- Job: a leftover bit of skin at the top of the neckline of an android bust that looks as if its skin was torn off. It is only looked at.
- Datum: x to the figure's left from the middle, y to the rear from the seam between the front and rear shells, z up from the table.
- It lies on the front shell's curved shoulder; the shell's surface is supplied. Its height is about 196.4 at (100, -3) and 194.5 at (100, -16), and it falls about 0.2 mm per mm outward.
- A rib 1.6 high bounds the spot on the outside, with its inner side at x = 104.5 near the seam and 103.9 at y = -16.
- The seam at y = 0 must stay free, so that the shells can part.
- Indoor use, touched now and then.
- 40,000 a year.

The patch has to pass for torn skin and lie close on a curved shoulder. Pressed rubber looks and feels right, and it gives a little where shell and mould differ.

The outline is an uneven four-sided shape, 5.3 mm wide and 13 long. It runs from x = 99 to just short of the rib, and from y = -3 to -16, which leaves 3 mm to the seam. All corners have a 1.5 mm radius, so there is no thin point to peel up.

The top follows the shoulder 2 mm above it. The underside follows it 0.08 mm above, which is the room for glue. The rubber is thus about 1.9 mm thick all over and stands a little higher than the rib beside it. The edges are upright, so the mould opens straight up and the cut edge shows as skin thickness.

The part in CadQuery (millimetres):

```python
"""Left neck scrap."""

import math
import cadquery as cq

GLUE_LINE = 0.08
OVERRUN = 6  # each contour is widest this far past its seam, which leaves draft there
SKIN_LEAN = 0.03
CHEST_ROWS = (
    (28, 231, 146, 2.6), (55, 230, 141, 2.9), (85, 228, 126, 3), (115, 223, 106, 3.5), (142, 215, 87, 3.8), (162, 205, 70, 4),
    (176, 184, 56, 3.1), (189, 139, 45, 2.4), (199, 93, 35, 2.1), (204, 50, 16, 2), (206, 12, -2, 2))
CHEST_RELIEF = (
    (0, 60, 16, 50, -3),  # breastbone
    (70, 70, 42, 35, 7),  # chest muscles
    (120, 128, 28, 35, -5),  # hollows under the collar bones
    (195, 120, 30, 45, 8))  # shoulders
THROAT = (179, 0.82, 48, 8)
COLLAR_TOP = 206
SKIN_THICK = 2
NECK_SCRAP = ((99, -3), (104.3, -3), (103.4, -16), (99.5, -15))  # x, y


def blend(rows, per_row):
    """Stations along the cubic B-spline that the rows steer."""
    ends = [[2 * a - b for a, b in zip(rows[i], rows[j])] for i, j in ((0, 1), (-1, -2))]
    net, stations = [ends[0], *rows, ends[1]], []
    for i in range((len(rows) - 1) * per_row + 1):
        k = min(i // per_row, len(rows) - 2)
        t = i / per_row - k
        weights = ((1 - t) ** 3, 3 * t**3 - 6 * t * t + 4, 3 * (t + t * t - t**3) + 1, t**3)
        stations.append([sum(w * v for w, v in zip(weights, column)) / 6 for column in zip(*net[k : k + 4])])
    return stations


def contour(z, half, depth, full, relief, count):
    """Points across one level of a skin, from the figure's right to its left, closest together in the middle."""
    turns = [k * math.pi / 400 for k in range(201)]
    reach = [(depth + OVERRUN) * round(math.cos(t), 12) ** (2 / full) for t in turns]
    fine = [((half - SKIN_LEAN * r) * math.sin(t) ** (2 / full), OVERRUN - r) for t, r in zip(turns, reach)]
    run = [0]
    for a, b in zip(fine, fine[1:]):
        run.append(run[-1] + math.dist(a, b))
    points = []
    for k in range(count + 1):
        s = run[-1] * (0.6 + 0.4 * k / count) * k / count
        i = min(sum(r <= s for r in run), len(run) - 1) - 1
        x, y = (a + (b - a) * (s - run[i]) / (run[i + 1] - run[i]) for a, b in zip(fine[i], fine[i + 1]))
        swell = sum(rise * math.exp(-(((x - middle) / wide) ** 2) - ((z - at_z) / high) ** 2) for at_x, at_z, wide, high, rise in relief
            for middle in {at_x, -at_x})
        points.append(cq.Vector(x, y - swell * math.tanh((OVERRUN - y) / 40), z))
    return [cq.Vector(-p.x, p.y, p.z) for p in points[:0:-1]] + points


def sunk(point, start, share, wide, run_out):
    """The point, lowered into a hollow that fades toward the sides and the seam."""
    above = 3 * math.log1p(math.exp((point.z - start) / 3))
    fade = math.exp(-((point.x / wide) ** 2)) * math.tanh(max(-point.y, 0) / run_out)
    return point - cq.Vector(0, 0, share * above * fade)


def chest_body(inset=0):
    """The solid under the sculpted chest, or under the surface that lies inset below it."""
    net = [[sunk(p, *THROAT) for p in contour(*row, CHEST_RELIEF, 20)] for row in blend(CHEST_ROWS, 2)]
    sections = []
    for i, row in enumerate(net):
        below, above = net[max(i - 1, 0)], net[min(i + 1, len(net) - 1)]
        across = [row[min(k + 1, len(row) - 1)] - row[max(k - 1, 0)] for k in range(len(row))]
        points = [p - way.cross(up - down).normalized() * inset for p, way, up, down in zip(row, across, above, below)]
        if i in (0, len(net) - 1):
            points = [cq.Vector(p.x, p.y, points[len(row) // 2].z) for p in points]
        points[0].y = points[-1].y = OVERRUN
        sections.append(cq.Wire.assembleEdges([
            cq.Edge.makeSpline(points, parameters=list(range(len(points)))),
            cq.Edge.makeLine(points[-1], points[0])]))
    return cq.Solid.makeLoft(sections)


result = (
    cq.Workplane("XY", origin=(0, 0, THROAT[0]))
    .polyline(NECK_SCRAP).close()
    .extrude(COLLAR_TOP - THROAT[0])
    .edges("|Z").fillet(1.5)
    .intersect(cq.Workplane(obj=chest_body(-SKIN_THICK)))
    .cut(cq.Workplane(obj=chest_body(-GLUE_LINE)))
)
```
